Two folding blades are carried by this part on top of a drone's motor. Z = 0 is the motor's top face, on the rotor's axis.

Below: a shaft head 13.96 across and 2 high centres the hub, and four M3 x 10 screws on an 11 mm radius at 45 degrees enter 5.5 mm of thread. The blades pivot 25 mm either side of the axis. Each turns on a steel bush, 8 mm outside and 12 long, which an M5 x 25 screw clamps against a top plate. That plate's underside is at Z = 22, and it is 4 thick. Blade, washers and spring need the 10 mm under the plate.

At 6,300 rpm each blade pulls outward with 2.1 kN, about half of it through the top plate, and lifts 59 N. A loose blade must not swing across to the other pivot. The hub is out in the spray. Quantity: 1,200 a year.

The pull of the blades decides the material. Half of 2.1 kN reaches the hub at the bush's seat, about 8.75 mm above the middle of a 4.5 mm base. That bends the 18 mm wide arm with 9.2 N m, or 151 MPa over 61 mm³, plus 13 MPa of tension. 7075-T6, with a yield near 500 MPa, leaves ample margin at low weight. The hub is milled from the top, then recessed underneath, and anodised.

A 30 mm disc takes the four motor screws, and fillets of 4.5 mm lead into the arms. Two 18 mm bosses rise to Z = 12. Each has a seat 2 mm deep that locates the bush, with the M5 thread below it; the screw engages 9 mm.

A 14 mm recess, 2.2 deep, centres the hub on the shaft head without resting on it. In the middle a 9 mm post rises to 0.3 under the top plate and stops a blade that swings inward.

The part in build123d (millimetres):

```python
"""Propeller hub."""

import math
from build123d import *

M3_CLEAR = 3.4
BELL_TOP = 48
SHAFT_HEAD = 14
SHAFT_HEAD_H = 2
HUB_SCREW_R = 11
PIVOT_R, PIVOT_D, PIVOT_BOSS, HUB_DISC, HUB_T, HUB_HIGH, HUB_POST = 25, 8, 18, 30, 4.5, 12, 9
PIVOT_L = 12
PIVOT_SEAT = 2
TOP_PLATE_Z = BELL_TOP + HUB_HIGH - PIVOT_SEAT + PIVOT_L


def polar(r, angle):
    return r * math.cos(math.radians(angle)), r * math.sin(math.radians(angle))


HUB_SCREWS = [polar(HUB_SCREW_R, 45 + 90 * k) for k in range(4)]
CUT = Mode.SUBTRACT
UP = (Align.CENTER, Align.CENTER, Align.MIN)


def rod(d, start, end, mode=Mode.ADD, end_d=None):
    """A round bar, cone or hole from one point to another."""
    way = Vector(end) - Vector(start)
    with Locations(Plane(start, z_dir=way).location):
        if end_d is None:
            Cylinder(d / 2, way.length, align=UP, mode=mode)
        else:
            Cone(d / 2, end_d / 2, way.length, align=UP, mode=mode)


def holes(d, spots, z0, z1):
    with Locations(*[(x, y, min(z0, z1)) for x, y in spots]):
        Cylinder(d / 2, abs(z1 - z0), align=UP, mode=CUT)


def propeller_hub_blank():
    with BuildPart() as hub:
        with BuildSketch() as plan:
            SlotCenterToCenter(2 * PIVOT_R, PIVOT_BOSS)
            Circle(HUB_DISC / 2)
            fillet(plan.vertices().filter_by(lambda v: abs(v.X) < HUB_DISC / 2), 4.5)
        extrude(amount=HUB_T)
        for x in (PIVOT_R, -PIVOT_R):
            rod(PIVOT_BOSS, (x, 0, 0), (x, 0, HUB_HIGH))
        rod(HUB_POST, (0, 0, 0), (0, 0, TOP_PLATE_Z - BELL_TOP - 0.3))
        holes(SHAFT_HEAD, [(0, 0)], 0, SHAFT_HEAD_H + 0.2)
    return hub.part


with BuildPart() as hub:
    add(propeller_hub_blank())
    holes(M3_CLEAR, HUB_SCREWS, 0, HUB_T)
    holes(5, [(PIVOT_R, 0), (-PIVOT_R, 0)], 0, HUB_HIGH)
    holes(PIVOT_D + 0.05, [(PIVOT_R, 0), (-PIVOT_R, 0)], HUB_HIGH - PIVOT_SEAT, HUB_HIGH)

result = hub.part
```
